A battery clock takes its current, pulses of about 8 mA, from the rim of a plated disc inside the removable battery cover, and needs a fixed contact that presses on it and leads to a soldered wire. The contact is trapped, as the plastic case closes, in two facing slots 0.36 mm wide and 7.1 mm high, with floors 19.6 mm apart and mouths 13.6 mm apart. From the slots' middle plane the disc's face lies 3.9 mm to the rear; below the slots' lower ends, the free band of rim runs from 13.4 to 15.6 mm, where the cell's metal can begins. The disc wipes round as the cover is twisted on. Make 50,000 a year for dry indoor use.

The contact has to keep its pressure for years and survive the disc wiping past, so I stamp it from 0.3 mm spring stainless 301. Nickel plating lets it solder and keeps the contact resistance low.

Two ears make a plate 19.2 mm wide and 7 mm high that drops into the slots; the closed case holds it without screws. A tag above has a 1.2 mm hole for the wire.

The leaf is 4 mm wide. It slopes rearward at 16 degrees, then bends back by 28 degrees, so a smooth crown touches the disc about 14.6 mm below the ears, inside the free band. The tip turns away and cannot catch the disc.

Before fitting, the leaf is bent 5 degrees further, about 1.2 mm at the crown. That gives 3 × 190,000 × 0.009 × 1.2 / 14.6³ = 2 N, and about 480 MPa at the root, well within hard 301.

The model, in CadQuery:

```python
"""Return contact, drawn as the disc presses it.

It is modelled upside down: y points down from the ears' lower edge, and z to the rear from the plate's front face,
so the slots' middle plane is at z = 0.15.
"""

from math import cos, radians, sin, tan
import cadquery as cq

STRIP_R = 6
WALL = 1.8
DRAFT = 1
RING_REAR = 51.8
CELL_L = 61.5
LUG_R = 20.5
CONTACT_T, CONTACT_W, CONTACT_H, TAG_Y, TAG_HOLE = 0.3, 19.2, 7, 8.6, 1.2
LID_Y = RING_REAR - 2 * WALL - LUG_R * tan(radians(DRAFT))
CELL_Y = LID_Y - CONTACT_T - CELL_L
RETURN_CONTACT_AT = (43.5, -1.3)


def mirrored(half):
    return half + [(-x, y, r) for x, y, r in reversed(half)]


def outline(corners, t):
    """A flat plate from corners (x, y, radius)."""
    plate = cq.Workplane("XY").polyline([c[:2] for c in corners]).close().extrude(t)
    for x, y, r in corners:
        if r:
            plate = plate.edges("|Z").edges(cq.selectors.NearestToPointSelector((x, y, t / 2))).fillet(r)
    return plate


def tip_radius(bends):
    return min(bends[-1][1] / 2, 0.5)


def spring_strip(half, t, holes, bends):
    """A flat head with holes (x, y, d), and a tail along y that is bent at a radius of STRIP_R thicknesses."""
    width, start = 2 * half[-1][0], half[-1][1]
    strip = outline(mirrored(half), t)
    for x, y, d in holes:
        strip = strip.cut(cq.Workplane("XY").center(x, y).circle(d / 2).extrude(t))

    path = cq.Workplane("YZ").moveTo(start, t / 2)
    y, z, heading = start, t / 2, 0
    for angle, straight in bends:
        r = (STRIP_R + 0.5) * t * (1 if angle > 0 else -1)
        cy, cz = y - r * sin(radians(heading)), z + r * cos(radians(heading))
        middle, end = [
            (cy + r * sin(radians(a)), cz - r * cos(radians(a)))
            for a in (heading + angle / 2, heading + angle)
        ]
        heading += angle
        y = end[0] + straight * cos(radians(heading))
        z = end[1] + straight * sin(radians(heading))
        path = path.threePointArc(middle, end).lineTo(y, z)

    tail = (
        cq.Workplane("XZ", origin=(0, start, t / 2))
        .rect(width, t)
        .sweep(path.wire().val(), combine=False)
    )
    strip = strip.union(tail)
    tip = [
        strip.edges(cq.selectors.NearestToPointSelector((x, y, z))).val()
        for x in (-width / 2, width / 2)
    ]
    return strip.newObject(tip).fillet(tip_radius(bends))


def contact(width, angle, reach, back, tip):
    """Outline, thickness, holes and bends of a contact: a solder tag, two ears, and a leaf whose crown stands out by reach."""
    tag, ear = TAG_Y + 1.6, CONTACT_W / 2
    half = [(1.6, -tag, 1), (1.6, -CONTACT_H, 0.4), (ear, -CONTACT_H, 0.5), (ear, 0, 0.5), (width / 2, 0, 0.4), (width / 2, 1, 0)]
    straight = (reach - CONTACT_T - (2 * STRIP_R + 1) * CONTACT_T * (1 - cos(radians(angle)))) / sin(radians(angle))
    return half, CONTACT_T, [(0, -TAG_Y, TAG_HOLE)], [(angle, straight), (-back, tip)]


RETURN_CONTACT = contact(4, 16, CELL_Y + CELL_L - RETURN_CONTACT_AT[0], 28, 0.4)

result = spring_strip(*RETURN_CONTACT)
```
